The truck finds its way with a rotating laser, which has to stand above the mast and hold still. This part carries it. Measure up from the top of the foot flange.

A cap plate closes the part at 1,147 mm. The laser's body, 96 mm across, hangs through the cap and 50 mm into the part; its rim on top is 134 mm across. Its cable runs down inside.

Left and right sides each take a signal lamp and a beacon, both 60 mm wide. Their M5 screws are at 763 and 985 mm, and at 1,005 and 1,131 mm; their leads enter at 874 and 1,068 mm. The flange's screw heads leave a space 178 mm square. With a person pushing 500 N at the top, it should bend less than 0.5 mm. 60 a year.

Square tube suits this: flat sides for the lamps, room inside for laser and cables, and a stiff section. I saw it from S235 tube, 160 x 160 x 5 mm, to 1,147 mm.

At 160 mm it passes between the flange's screws and leaves 13 mm round the laser's rim. The inside is 150 mm wide, so the laser's body has 27 mm all round.

With a second moment of area of about 1,210 cm⁴, 500 N at the top bends the tube by 0.1 mm.

Each of the two sides has four M5 threads tapped straight into the 5 mm wall, which is enough for light lamps and needs no nuts inside a closed tube. Two 12 mm holes on each side let in the lamps' leads. Flange and cap are welded on afterwards.

The part in CadQuery (millimetres):

```python
"""Post."""

import cadquery as cq

SIDES = (1, -1)  # right, left
DECK_Z = 1250
POST_W = 160
POST_WALL = 5
POST_TOP = 2410
POST_FLANGE_T = 8
CAP_T = 5
POST_LOW = DECK_Z + POST_FLANGE_T
BEACON_Z = 2326
BEACON_H = 108
LAMP_Z = 2132
LAMP_H = 204
LAMP_EAR = 9


def square_bar(width, radius, length):
    return cq.Workplane("XY").rect(width, width).extrude(length).edges("|Z").fillet(radius)


def drill(d, heights):
    return (
        cq.Workplane("YZ")
        .pushPoints([(0, z - POST_LOW) for z in heights])
        .circle(d / 2)
        .extrude(POST_W, both=True)
    )


def lamp_screws(z, height):
    return [z + s * (height / 2 + LAMP_EAR) for s in SIDES]


def make_post():
    length = POST_TOP - CAP_T - POST_LOW
    return (
        square_bar(POST_W, 1.6 * POST_WALL, length)
        .cut(square_bar(POST_W - 2 * POST_WALL, 0.6 * POST_WALL, length))
        .cut(drill(5, lamp_screws(BEACON_Z, BEACON_H) + lamp_screws(LAMP_Z, LAMP_H)))
        .cut(drill(12, (BEACON_Z, LAMP_Z)))  # lamp leads
    )


result = make_post()
```
